Each end of a servo rotor needs a ring from which we can cut metal to balance it. The ring also keeps the magnets from creeping endways. Two a motor, 20,000 a year.

The steel shaft's seat is 36.04 mm (js7). The core's end face is z = 0 for you. Magnets and their sleeve reach out to 78.7 mm, and the stator around them has an 80 mm bore. At one end the core has pegs standing 0.25 mm proud, out to 52 mm diameter. At the other end your ring meets a 40 mm shaft collar that ends 2.5 mm from the core, and there is 4 mm of room beyond the core outside it.

It turns at up to 3000 rpm, reaches 100 °C and must stay tight on the shaft. It mustn't short the magnets' field.

Steel would short the field at the magnets' ends, so the ring is aluminium 6061-T6, which also drills easily for balancing. It is turned and bored in one chucking, so rim and bore run true.

Aluminium outgrows the steel seat by about 0.03 mm at 100 °C. The bore is therefore 35.95 mm, 0.09 mm tight when cold, and held to JS7 so that no pair comes loose.

The rim is 78.7 mm, level with the sleeve. It covers the ends of magnets and sleeve, and passes through the stator's bore with 0.65 mm to spare all round. The ring is 3 mm thick.

One face has a recess 54 mm across and 0.5 mm deep. At one end of the rotor it clears the pegs; at the other it lets the collar in to z = 2.5. One shape thus fits both ends. A small chamfer on that side leads the ring onto its seat.

CAD program (CadQuery, mm):

```python
"""Balance ring."""

import cadquery as cq

NOSE = 0.4
ROTOR_D = 71
BOND = 0.05
MAGNET_T = 3.45
CORE_SEAT = 36
PRESS_FIT = 0.04
CAN_T = 0.3
CAN_BORE = ROTOR_D + 2 * MAGNET_T + 4 * BOND
RING_D, RING_T, RING_RECESS = CAN_BORE + 2 * CAN_T, 3, (54, 0.5)  # the front ring stops magnets and sleeve; the recess clears the last sheet's pegs
RING_FIT = 0.09  # tighter than the core: the aluminium rings still grip when the rotor is hot
RING_BORE = CORE_SEAT + PRESS_FIT - RING_FIT


bore, rim, recess, floor = RING_BORE / 2, RING_D / 2, RING_RECESS[0] / 2, RING_T - RING_RECESS[1]
ring = (
    cq.Workplane("XZ")
    .moveTo(bore, 0)
    .lineTo(rim, 0)
    .lineTo(rim, RING_T)
    .lineTo(recess, RING_T)
    .lineTo(recess, floor + NOSE)
    .tangentArcPoint((recess - NOSE, floor), relative=False)
    .lineTo(bore + NOSE, floor)
    .lineTo(bore, floor - NOSE)
    .close()
    .revolve(360, (0, 0, 0), (0, 1, 0))
)

result = ring
```
